- Visible trim round the laser scanner on top of a robotic mower. It hides the scanner's mounting and fills the opening in the top panel.
- Datum: ground under the rear axle; y rearward, z up. All is symmetrical about x = 0.
- Scanner: 53 mm collar at y = −300, from z = 253 to 283, with its viewing dome above. Nothing may rise into its view.
- Mounting plate: top at z = 253, with 3.4 mm holes at (±41, −304) and (0, −345), reached from below.
- Panel opening: six rounded corners, about 123 mm wide and 123 mm long, y = −375.5 to −252.5. The panel is 2.4 mm thick. On the centre line its surface climbs from z = 249 at the front to 279 at the rear.
- Sun, rain, hosing and the odd knock from a branch.
- 20,000 a year.

The cowl is seen from above and stands in the sun, so it is moulded in ASA, which keeps its colour outdoors. It carries nothing but itself, and a 2.4 mm wall is enough.

- Its outline follows the panel's opening with 1.5 mm of gap all round.
- The lower rim slants with the panel, from z = 243 at the front to 268 at the rear. It ends below the panel's underside everywhere, so no edge shows. The mould parts along this rim and needs no side action.
- The sides lean in to a flat top at z = 282, 1 mm below the collar's upper edge. The dome's view stays free.
- The hole is 54 mm, which leaves 0.5 mm round the collar.
- Three bosses, 6 mm across, reach down to the plate at z = 253. Thread-forming screws enter them from below, so none is visible.

CAD program (CadQuery, mm):

```python
"""Lidar cowl."""

import math
import cadquery as cq

DRAFT, PIN_DRAFT = 1, 0.55
SIDES = (1, -1)  # left, right
SMALL_BOSS = 6
SMALL_PILOT = 2.3


def both(*spots):
    """The spots and their twins on the right side."""
    return [(side * x, *rest) for x, *rest in spots for side in SIDES]


def around(half):
    """A whole outline from its left half."""
    return [*half, *[(-x, *rest) for x, *rest in reversed(half) if x]]


def lean(height, draft=DRAFT):
    return height * math.tan(math.radians(draft))


COWL = [(27, -374, 10), (63, -308, 22), (34, -254, 24)]
LIDAR_Y = -300
LIDAR_FOOT = 253
LIDAR_TOP = 301
LIDAR_COLLAR = 53
COVER_WALL = 2.4
COWL_RINGS = [(0, 243, 268), (0.3, 253, 278), (10, 262, 281)]  # inset, height at the front and at the rear
COWL_TOP, COWL_CROWN = 282, [(15, -333, 8), (36, -302, 20), (22, -268, 16)]
COWL_SCREWS = both((41, -304)) + [(0, -345)]


def outline(points):
    """A closed wire from corners (u, v, radius)."""
    corners = [cq.Vector(u, v, 0) for u, v, _ in points]
    face = cq.Face.makeFromWires(cq.Wire.makePolygon(corners, close=True))
    for corner, (_, _, radius) in zip(corners, points):
        vertex = min(face.Vertices(), key=lambda v: (v.Center() - corner).Length)
        face = face.fillet2D(radius, [vertex])
    return face.outerWire()


def pegs(d, height, draft=DRAFT):
    """Round bosses or cored holes at the screws, d across at the lidar's foot; they widen upward by the draft."""
    cone = cq.Solid.makeCone(d / 2, d / 2 + lean(height, draft), height)
    return cq.Workplane("XY", origin=(0, 0, LIDAR_FOOT)).pushPoints(COWL_SCREWS).eachpoint(cone)


def cowl_plane(front, rear):
    """The slanted plane with these heights at the cowl's ends."""
    slope = (rear - front) / (COWL[-1][1] - COWL[0][1])
    return cq.Plane((0, 0, front - slope * COWL[0][1]), (1, 0, 0), (0, -slope, 1))


def cowl_body(depth):
    rings = []
    for k, (inset, front, rear) in enumerate(COWL_RINGS):
        drop = depth * (1, 0.5, 0.9)[k]
        plane = cowl_plane(front - drop, rear - drop)
        plan = inset_outline(around(COWL), inset + depth * (1, 1, 0.5)[k])
        ring = outline([(x, y / plane.yDir.y, radius) for x, y, radius in plan])
        rings.append(ring.moved(plane.location))
    crown = outline(inset_outline(around(COWL_CROWN), depth * 0.2))
    rings.append(crown.moved(cq.Location((0, 0, COWL_TOP - depth))))
    return cq.Workplane(obj=cq.Solid.makeLoft(rings, True))


def inset_outline(corners, by):
    """The corners of a convex outline, drawn in."""
    inward = lambda a, b: cq.Vector(a[1] - b[1], b[0] - a[0], 0).normalized()
    out = []
    for before, here, after in zip([corners[-1], *corners], corners, [*corners[1:], corners[0]]):
        m, n = inward(before, here), inward(here, after)
        shift = (m + n) * (by / (1 + m.dot(n)))
        out.append((here[0] + shift.x, here[1] + shift.y, max(here[2] - by / 2, 2)))
    return out


bosses = pegs(SMALL_BOSS, COWL_TOP - LIDAR_FOOT)
boss_feet = (
    cq.Workplane("XY", origin=(0, LIDAR_Y, LIDAR_FOOT))
    .box(150, 150, 14, centered=(True, True, False))
    .intersect(bosses)
)
lidar_hole = (
    cq.Workplane("XY", origin=(0, LIDAR_Y, COWL_TOP - 8))
    .circle((LIDAR_COLLAR + 1) / 2)
    .extrude(LIDAR_TOP - (COWL_TOP - 8))
)

result = (
    cowl_body(0)
    .cut(cowl_body(COVER_WALL).cut(bosses))
    .union(boss_feet)
    .cut(pegs(SMALL_PILOT, 17, -PIN_DRAFT))
    .cut(lidar_hole)
)
```
